- Carries heat from the underside of a small motor-control board to the metal case round it.
- The board lies level, its underside 7.9 mm above an insulated floor. A flat, upright metal wall stands beside the space under the board's rim.
- The board must also be held up against a shoulder above it, gently, as stiff soldered pins pass through it.
- It touches live copper and the case, so it must not conduct electricity.
- The part is fitted to the case before the board closes over it, and must stay put.
- -15 to 70 °C outside, warmer at the board.
- 20,000 a year, two in each product.

The gap under the board is 7.9 mm, far too high for a thin pad laid flat. This one stands on edge against the wall: heat enters at its top edge and leaves sideways into the metal, without crossing the whole height.

It is a rectangle 4 mm wide and 8.4 mm high, die-cut from 1 mm self-adhesive silicone gap filler, which insulates and stays soft when warm. The extra 0.5 mm of height is squeezed out when the case closes. That is 6% of the height, but the wall holds the stuck face still, so the top 2 mm or so takes nearly all of it, about 25%. A soft grade pushes back with some 0.1 MPa at that, or 0.4 N on the 4 mm² edge. That keeps the top edge in contact and presses the board up with little force on its pins.

Such a slender strip would buckle if it stood free; its adhesive face holds it to the wall. The corners are rounded to 0.5 mm.

The part in FreeCAD (millimetres):

```python
"""Thermal pad. Flat, as it is cut; it stands on edge between the film and the board."""

import FreeCAD as App
import Part
from FreeCAD import Vector

LOWER_SEAM_Z = 8.2
FLOOR = 0.8
LIP_H = 0.6
BOARD_END_PLAY = 0.1
LIP_Z = LOWER_SEAM_Z + LIP_H
BOARD_Z = LIP_Z + BOARD_END_PLAY  # the pads press it up against its shoulder
FILM_T = 0.2
PAD_W = 4
PAD_T = 1
PAD_R = 0.5
PAD_SQUEEZE = 0.5

pad = Part.makeBox(PAD_W, BOARD_Z + PAD_SQUEEZE - FLOOR - FILM_T, PAD_T, Vector(-PAD_W / 2, 0, 0))
upright = [e for e in pad.Edges if e.BoundBox.ZLength > PAD_T / 2]
pad = pad.makeFillet(PAD_R, upright)

result = pad
Part.show(result)
```
